The carriage of a covered ball screw slide, 600 a year, joins four guide blocks (34 wide, tops at z 40, centres at x ±37.5, y ±38, four M4 on 26 x 26, grease ports at y ±13) and a flanged nut (28 mm body, 47 long, axis at z 41, six M5 on a 38 circle, and on that circle a grease port at 67.5° from +x toward +z; its flange, 48 across and 40 over the flats, lies toward -y) to a plate at z 90 with M6 at x ±62.5, y 0 and ±55, and 6 mm dowels at y 27.5. Its way out is a slot at each side from z 53.5 to 60, between a cover 111 wide and 87 high and a base wall whose inner face is at x ±56.5 and whose top slopes down from x ±57.5 to z 48 at x ±62.5; rubber buffers at x ±36, z 54 meet the slide's ends. At the plate it takes 680 N down, 130 mm ahead of its middle, with 340 N along the travel, 234 mm above the plate, and it must be greased from outside with the cover on.

Nearly all of the shape is one section, so I take a hollow extrusion in 6061, 140 long, and mill the seats, ear tops and ends. Two ears stand outside the cover and carry the plate.

The neck through each slot is 4.5 mm thick. The ends are cut back 8 mm between the ears, so the body backs only 124 mm of each neck. The loads tip the plate with 168 N m, or about 36 N per mm at the ends of that length. With a 7 mm lever that gives 36 × 7 / (4.5²/6) = 75 MPa, well within 6061-T6.

A boss hangs between the blocks for the nut. Its bore is 28.3 mm, so the nut can centre itself on the screw before it is tightened. A 4 mm shoulder locates the two left blocks; the right ones follow their rail.

Three nipple threads in the right ear feed 2.5 mm ways through the neck to drilled galleries, whose mouths are tapped for M6 plugs. Those ways leave 1 mm of wall above and below in the neck.

The part in CadQuery (millimetres):

```python
"""X carriage."""

import math
import cadquery as cq

PITCH = {3: 0.5, 4: 0.7, 5: 0.8, 6: 1}
CLEAR = {3: 3.4, 4: 4.5, 5: 5.5, 6: 6.6}
CBORE = {3: 6, 4: 7.5, 6: 11}
BREAK = 0.5  # chamfer on the mouth of the nut's bore
MOUTH = 0.3  # chamfer on tapped and reamed holes
DOWEL_TIGHT = 5.98
DOWEL_DRILL = 5.8  # ahead of the reamer
GAP = 1  # between the carriage and the cover, the walls and the blocks
AXIS_Z = 41  # height of the screw
WIDTH = 125
WALL_TOP = 53.5
WALL_CREST = 57.5  # from here outward the top of the base's wall slopes down
WALL = 6
SEAT_Z = 12
HEIGHT = 87
COVER_HEM = 60
RAIL_X = 37.5
BLOCK_W = 34
BLOCK_H = 28
BLOCK_HOLES = 26
BLOCK_PORT = 25
BLOCK_Y = 38  # from the carriage's middle
FLANGE_CIRCLE = 38
FLANGE_ANGLES = (45, 90, 135, 225, 270, 315)
OIL_ANGLE = 67.5
CARRIAGE = 140
EAR_IN, EAR_OUT, EAR_TOP, EAR_FOOT, EAR_CHAMFER = 57.5, 68, 90, 52, 1.5
EAR_X, EAR_PITCH = 62.5, 55  # the plate's face: six M6
EAR_THREAD = 14
FLAG_Z, FLAG_PITCH = 68.5, 15  # two M4 for a sensor flag
DECK_Z, WING_Z, SADDLE_Z = COVER_HEM - GAP, WALL_TOP + GAP, SEAT_Z + BLOCK_H
FLANK_X = WIDTH / 2 - WALL - GAP  # half width between the walls
HUMP_X, HUMP_Z = 45, 66  # the deck rises under the cover
DATUM_X, DATUM = RAIL_X - BLOCK_W / 2, 4  # a milled shoulder of this height locates the two left blocks
BOSS_X, BOSS_Z = DATUM_X - GAP, 17  # the nut's boss hangs between the blocks
TUNNEL = 26  # the screw's way through the boss
NUT_BORE, NUT_SEAT = 28.3, 50  # the nut centres itself on the screw in this bore before its flange is tightened
RECESS_X, RECESS_Y = 51, 62  # each end is cut back between the ears, for the buffers
NOTCH_X, NUT_Y, NUT_THREAD = 20.5, -54, 12  # room for the nut's flange, which faces -y
BLOCK_GRIP = 11.5  # under the heads of the blocks' screws
BUFFER_THREAD = 12
BUFFER_AT = (36, 54)
NIPPLE_SEAT, NIPPLE_DRILLED = 7, 8.5  # for nipples M6 to DIN 71412 A
PORT_Y, NUT_FEED_Y = BLOCK_Y - BLOCK_PORT, -34
FEED, FEED_Z = 2.5, (WING_Z + DECK_Z) / 2  # the ways through the wing, and those to the ports
GALLERY, GALLERY_Z, GALLERY_SLOPE = 5, 60.5, 12  # drilled from under the ears, the galleries meet at this height over the screw
PLUG_THREAD = 7.5
PLUG_SUNK = 1
O_RING_SEAT = 5.6
O_RING_DEEP = 1.2
EAR_DOWEL = 10
UP, DOWN, FORE, AFT, LEFT, RIGHT = (0, 0, 1), (0, 0, -1), (0, -1, 0), (0, 1, 0), (-1, 0, 0), (1, 0, 0)
SIDES = (-1, 1)


def mirrored(half):
    return half + [(-x, z, r) for x, z, r in reversed(half)]


def carriage_section():
    slope = WALL_CREST + BREAK
    both_sides = mirrored([
        (FLANK_X, SADDLE_Z, 0), (FLANK_X, WING_Z, 0.8), (slope, WING_Z, 1), (slope + WING_Z - EAR_FOOT, EAR_FOOT, 2), (EAR_OUT, EAR_FOOT, 3),
        (EAR_OUT, EAR_TOP - EAR_CHAMFER, 0), (EAR_OUT - EAR_CHAMFER, EAR_TOP, 0), (EAR_IN, EAR_TOP, 0), (EAR_IN, DECK_Z, 1),
        (HUMP_X, DECK_Z, 1), (HUMP_X, HUMP_Z, 2),
    ])
    shoulder = [(-DATUM_X, SADDLE_Z, 0), (-DATUM_X, SADDLE_Z - DATUM, 0), (-BOSS_X, SADDLE_Z - DATUM - GAP, 0)]
    return both_sides + shoulder + [(-BOSS_X, BOSS_Z, 1.5), (BOSS_X, BOSS_Z, 1.5), (BOSS_X, SADDLE_Z, 0)]


def profile_bar(corners, length):
    """A bar along y with its section through the corners, each rounded to its radius."""
    bar = (
        cq.Workplane("XZ", origin=(0, length / 2, 0))
        .polyline([corner[:2] for corner in corners])
        .close()
        .extrude(length)
    )
    for radius in sorted({r for _, _, r in corners if r}):
        spots = [corner[:2] for corner in corners if corner[2] == radius]
        bar = (
            bar.edges("|Y")
            .filter(lambda e: any(math.dist((e.Center().x, e.Center().z), spot) < 1e-3 for spot in spots))
            .fillet(radius)
        )
    return bar


def pair(x, y, z):
    return [(s * x, y, z) for s in SIDES]


def round_axis(circle, angles, y):
    return [(circle / 2 * math.cos(math.radians(a)), y, AXIS_Z + circle / 2 * math.sin(math.radians(a))) for a in angles]


def face_holes(place, y):
    return pair(place[0], y, place[1])


def nut_holes(y):
    return round_axis(FLANGE_CIRCLE, FLANGE_ANGLES, y)


def block_holes(z):
    return [(s * RAIL_X + u * BLOCK_HOLES / 2, t * BLOCK_Y + v * BLOCK_HOLES / 2, z) for s in SIDES for u in SIDES for t in SIDES for v in SIDES]


def block_ports(z):
    return [p for t in SIDES for p in pair(RAIL_X, t * PORT_Y, z)]


def nut_port(y):
    return round_axis(FLANGE_CIRCLE, [OIL_ANGLE], y)


def nipple_holes():
    return [(EAR_OUT, y, FEED_Z) for y in (NUT_FEED_Y, -PORT_Y, PORT_Y)]


def galleries():
    """The plugged grease ways, each as its mouth, the way out of it, its depth and its plug's: four for the blocks, and two for the nut."""
    slope = math.radians(GALLERY_SLOPE)

    def slanted(side, y, to_x):
        mouth = (side * FLANK_X, y, GALLERY_Z - FLANK_X * math.tan(slope))
        return mouth, (side * math.cos(slope), 0, -math.sin(slope)), (FLANK_X - to_x) / math.cos(slope) + FEED, PLUG_SUNK

    riser = ((RAIL_X, NUT_FEED_Y, HUMP_Z), UP, HUMP_Z - GALLERY_Z + RAIL_X * math.tan(slope), 0)
    return [*[slanted(s, t * PORT_Y, GAP) for t in SIDES for s in SIDES], slanted(1, NUT_FEED_Y, nut_port(0)[0][0]), riser]


def ear_holes(z):
    return [(s * EAR_X, k * EAR_PITCH, z) for s in SIDES for k in (-1, 0, 1)]


def flag_holes(side):
    return [(side * EAR_OUT, s * FLAG_PITCH / 2, FLAG_Z) for s in SIDES]


def table_dowels(z):
    return pair(EAR_X, EAR_PITCH / 2, z)


def drilled_depth(m, thread):
    return thread + 3 * PITCH[m]


def facing(body, places, out):
    """The body with the places picked on a workplane that looks outward."""
    plane = cq.Plane(origin=places[0], normal=out)
    points = [plane.toLocalCoords(cq.Vector(place)) for place in places]
    return body.copyWorkplane(cq.Workplane(plane)).pushPoints(points)


def tapped_blind(body, places, out, m, thread):
    body = facing(body, places, out).cskHole(m, m + 2 * MOUTH, 90, thread)
    return facing(body, places, out).hole(m - PITCH[m], drilled_depth(m, thread))


def chamfered(body, places, out, d, depth, mouth=MOUTH):
    """A reamed or bored seat, or a thread that runs through, with its lead-in."""
    return facing(body, places, out).cskHole(d, d + 2 * mouth, 90, depth)


def counterbored(body, places, out, m, sink, depth):
    return facing(body, places, out).cboreHole(CLEAR[m], CBORE[m], sink, depth)


def plain(body, places, out, d, depth):
    return facing(body, places, out).hole(d, depth)


part = profile_bar(carriage_section(), CARRIAGE)
part = plain(part, [(0, CARRIAGE / 2, AXIS_Z)], AFT, TUNNEL, CARRIAGE)
for y, out, half in ((RECESS_Y, AFT, RECESS_X), (-RECESS_Y, FORE, RECESS_X), (NUT_Y, FORE, NOTCH_X)):
    end = cq.Workplane(cq.Plane((0, y, AXIS_Z), RIGHT, out)).rect(2 * half, HEIGHT).extrude(CARRIAGE / 2)
    part = part.cut(end)
part = chamfered(part, [(0, NUT_Y, AXIS_Z)], FORE, NUT_BORE, NUT_SEAT, BREAK)
part = tapped_blind(part, nut_holes(NUT_Y), FORE, 5, NUT_THREAD)
part = tapped_blind(part, face_holes(BUFFER_AT, -RECESS_Y), FORE, 6, BUFFER_THREAD)
part = tapped_blind(part, face_holes(BUFFER_AT, RECESS_Y), AFT, 6, BUFFER_THREAD)
part = counterbored(part, block_holes(HUMP_Z), UP, 4, HUMP_Z - SADDLE_Z - BLOCK_GRIP, HUMP_Z - SADDLE_Z)
part = tapped_blind(part, ear_holes(EAR_TOP), UP, 6, EAR_THREAD)
part = chamfered(part, flag_holes(-1), LEFT, 4, EAR_OUT - EAR_IN)
part = chamfered(part, flag_holes(1), RIGHT, 4, EAR_OUT - EAR_IN)
for mouth, out, depth, sunk in galleries():
    start = cq.Vector(mouth) + cq.Vector(out) * sunk
    part = facing(part, [start.toTuple()], out).cboreHole(GALLERY, 6, 2 * sunk + PLUG_THREAD, sunk + depth)
part = chamfered(part, nipple_holes(), RIGHT, 6, NIPPLE_SEAT)
part = plain(part, nipple_holes(), RIGHT, 6 - PITCH[6], NIPPLE_DRILLED)
part = plain(part, nipple_holes(), RIGHT, FEED, EAR_OUT - RAIL_X + FEED)
part = plain(part, block_ports(SADDLE_Z), DOWN, FEED, FEED_Z - SADDLE_Z)
part = facing(part, nut_port(NUT_Y), FORE).cboreHole(FEED, O_RING_SEAT, O_RING_DEEP, NUT_FEED_Y - NUT_Y)
# dowels locate the plate
part = chamfered(part, table_dowels(EAR_TOP), UP, DOWEL_TIGHT, EAR_DOWEL)
part = plain(part, table_dowels(EAR_TOP), UP, DOWEL_DRILL, EAR_DOWEL + GAP)

result = part
```
